A plotter's gantry rolls along each side rail on three wheels, 22 mm across, whose M5 axles need holding at their inner ends, 3,000 parts a year for both sides. From the rail's centre, the upper axles lie 29.4 mm up and 23 mm to each side, and the lower one 29.35 mm down, in an eccentric bushing with a 7 mm boss, 1.8 mm long, that must turn for adjustment and is then clamped by the axle's nut on a 10 mm washer; the 20 mm wide gantry beam passes through with its underside 23 mm up, and the desk is 51 mm down. On the right-hand side the part's rear edge, 20.5 mm from the middle and 25 mm down, also presses the home switch, and a leaning hand can put 50 N on each upper axle.

Everything here lies in one plane, so a flat laser-cut plate is enough. I use 2 mm stainless: the 1.8 mm boss then stays just below the far face and does not hold the nut's washer off. An axle load of 50 N on a 5 x 2 mm bearing area is 5 MPa.

The upper holes are 5.2 mm for a close fit on M5. The lower hole is 7.2 mm, so the boss can turn in it. Two more 5.2 mm holes sit 14.5 mm to either side of it.

The beam passes through a notch 22 mm wide and open at the top, with 1 mm to spare at its sides and below, so the plate never touches the beam and two ears remain around the upper axles. The head is 58 mm wide to hold those axles. Below, the plate narrows to 41 mm, which puts its straight edge exactly where the switch expects it. The symmetric outline serves both sides of the machine.

The model, in build123d:

```python
"""Inner truck plate."""

from build123d import *

CELL = 20
SLOT_MOUTH = 9.2
FOOT_H = 6
RAIL_GAP = 5
RAIL_Z = FOOT_H + CELL + RAIL_GAP + CELL
AXLE_CLEAR = 5.2
SHEET_T = 2
WHEEL_TREAD = 6
TRUCK_WHEEL_D = 22
WHEEL_SINK = (SLOT_MOUTH - WHEEL_TREAD) / 2
ECCENTRIC_HOLE = 7.2
PRELOAD = 0.05
BEAM_Z = 84
TRUCK_WHEELBASE = 46
TRUCK_HEAD_W = 58
TRUCK_W = 41
TRUCK_FOOT = 16
TRUCK_SHOULDER, TRUCK_WAIST, TRUCK_EAR, TRUCK_SPARE = 76, 63, 87, 14.5
TRUCK_AXLE = CELL + TRUCK_WHEEL_D / 2 - WHEEL_SINK
BEAM_NOTCH = 22
SIDES = (-1, 1)


def outline(*corners):
    """A face through (x, y) or (x, y, radius) corners."""
    with BuildSketch(mode=Mode.PRIVATE) as sketch:
        with BuildLine():
            Polyline(*[c[:2] for c in corners], close=True)
        make_face()
        for corner in corners:
            if len(corner) == 3:
                fillet(sketch.vertices().sort_by_distance(corner[:2])[0], corner[2])
    face = sketch.sketch.face()
    return face if face.normal_at().Z > 0 else -face


def both_sides(*right):
    """Corners of an outline that is symmetric about x = 0, from those of its right half."""
    return [*right, *[(-c[0], *c[1:]) for c in reversed(right)]]


def holes(d, *centres):
    """Round holes in the sketch being drawn."""
    with Locations(*centres):
        Circle(d / 2, mode=Mode.SUBTRACT)


UPPER_AXLES = [(side * TRUCK_WHEELBASE / 2, RAIL_Z + TRUCK_AXLE) for side in SIDES]
TRUCK_LOWER_AXLE = RAIL_Z - TRUCK_AXLE + PRELOAD
TRUCK_SKIRT = [(TRUCK_W / 2, TRUCK_FOOT, 5), (TRUCK_W / 2, TRUCK_WAIST, 12), (TRUCK_HEAD_W / 2, TRUCK_SHOULDER, 6)]


def truck_holes():
    holes(AXLE_CLEAR, *UPPER_AXLES, *[(side * TRUCK_SPARE, TRUCK_LOWER_AXLE) for side in SIDES])
    holes(ECCENTRIC_HOLE, (0, TRUCK_LOWER_AXLE))


with BuildPart() as plate:
    with BuildSketch():
        with Locations((0, -RAIL_Z)):
            add(outline(*both_sides(*TRUCK_SKIRT, (TRUCK_HEAD_W / 2, TRUCK_EAR, 3), (BEAM_NOTCH / 2, TRUCK_EAR, 2), (BEAM_NOTCH / 2, BEAM_Z - BEAM_NOTCH / 2, 1))))
            truck_holes()
    extrude(amount=SHEET_T)

result = plate.part
```
